- Carries a chiller's condenser fan and makes it draw room air through the fins only, not warm air from the cabinet. 2,000 a year.
- Datum: centre of the condenser, on the rear faces of its two side plates' flanges; x forward, y to the right as seen from the front, z up, in mm.
- Side plates: inner faces 160 apart, reaching forward to x = 84. Their flanges have M4 threads at y = ±90, z = ±80.
- Fins: x = 16 to 72, 250 high. Above and below them the duct is still open.
- Grille: inner face at x = 85. Other sheet metal lies above z = 132 and below z = -133.
- Fan: 150 square, 0.85 kg, 144 opening, M4 screws on a 124 square. It is fitted from behind when the front is closed off by the fins.
- Also held here: a drier's clip, M4, at y = 40, z = -85; two snap-in cable mounts for 4.8 holes at (y, z) = (-5, 92.5) and (50, 114.5).

The side plates already close the duct left and right. What is missing is a back, a top and a bottom, and one sheet folded twice gives all three. It is 1 mm galvanised steel, cut by laser.

The back has a 144 mm hole to match the fan. It stands 16 mm behind the fins, so air from their corners can reach that circle.

Top and bottom run forward over the fins to 1 mm from the grille. They clear the fins by 1 mm and each side plate by 1 mm, so little warm air gets past.

The back is 198 mm wide, so its ears lie on the side plates' flanges and take four screws. The ears are 240 mm high and end short of the folds.

Behind the fan's screws no spanner can reach, because the fins are in the way. Pressed-in M4 nuts in 5.4 mm holes take those four screws and the one for the drier's clip.

CAD program (FreeCAD, mm):

```python
"""Shroud. The origin is on the back's rear face, at x = -1 from the brief's datum.
Here x runs towards the brief's -y, y up and z to the rear."""

import FreeCAD as App
import Part
from FreeCAD import Vector

LENGTH = 400
BOTTOM = 24
SKIN = 1
PLATE = 1.5
HALF_L = LENGTH / 2
BASE_Z, SHELF_Z = BOTTOM + SKIN, 332.5  # undersides of the cabinet's floor and of the shelf above the condenser
BAY_Z = BASE_Z + PLATE
TIE_HOLE = 4.8
CONDENSER_X, CONDENSER_Z, CONDENSER_W = 158, (BAY_Z + SHELF_Z) / 2, 160
FIN_W = 56
FIN_H = 250
TUBE_PITCH = 30
TUBE_ROWS = 8
PLENUM = 16
END_FLANGE = 19
SHROUD_X, DUCT_X, DUCT_H = CONDENSER_X - FIN_W / 2 - PLENUM - SKIN, HALF_L - SKIN - 1, FIN_H + 4  # the duct keeps hot air from the intake
FAN_HOLES = 124
FAN_THROAT = 144
DRIER_Y = 80
DRIER_L = 80
CLIP_REACH = 20  # the drier's P-clip
ROWS = [CONDENSER_Z + TUBE_PITCH * ((TUBE_ROWS - 1) / 2 - k) for k in range(TUBE_ROWS)]

# Hole centres on the shroud's face
SCREWS = [(x, y) for x in (-CONDENSER_W / 2 - 10, CONDENSER_W / 2 + 10) for y in (-80, 80)]
CLINCHES = [(DRIER_L / 2 - DRIER_Y, ROWS[-1] - CONDENSER_Z + CLIP_REACH),
            *[(x * FAN_HOLES / 2, y * FAN_HOLES / 2) for x in (-1, 1) for y in (-1, 1)]]
SADDLES = [(-y, z - CONDENSER_Z) for y, z in ((-5, 272), (50, 294))]


def rounded(length, width, bottom, top, radius):
    """A block, centred in x and y, with its two top edges along x rounded."""
    block = Part.makeBox(length, width, top - bottom, Vector(-length / 2, -width / 2, bottom))
    edges = [e for e in block.Edges
             if abs(e.CenterOfMass.z - top) < 0.01 and abs(abs(e.CenterOfMass.y) - width / 2) < 0.01]
    return block.makeFillet(radius, edges)


def holes(d, places):
    return [Part.makeCylinder(d / 2, 12, Vector(x, y, -6)) for x, y in places]


# The duct is a bent sheet. The inside radius is one thickness.
mouth = SHROUD_X - DUCT_X
duct_l = CONDENSER_W - 2
duct = rounded(duct_l, DUCT_H, mouth, 0, 2 * SKIN).cut(
    rounded(duct_l, DUCT_H - 2 * SKIN, mouth, -SKIN, SKIN))

plate_l, plate_w = CONDENSER_W + 2 * END_FLANGE, FIN_H - 10
plate = Part.makeBox(plate_l, plate_w, SKIN, Vector(-plate_l / 2, -plate_w / 2, -SKIN))
shroud = duct.fuse(plate).removeSplitter()

# Fan throat, screws, clinch nuts and tie mounts
shroud = shroud.cut(holes(FAN_THROAT, [(0, 0)]) + holes(4.5, SCREWS)
                    + holes(5.4, CLINCHES) + holes(TIE_HOLE, SADDLES))

result = shroud
Part.show(result)
```
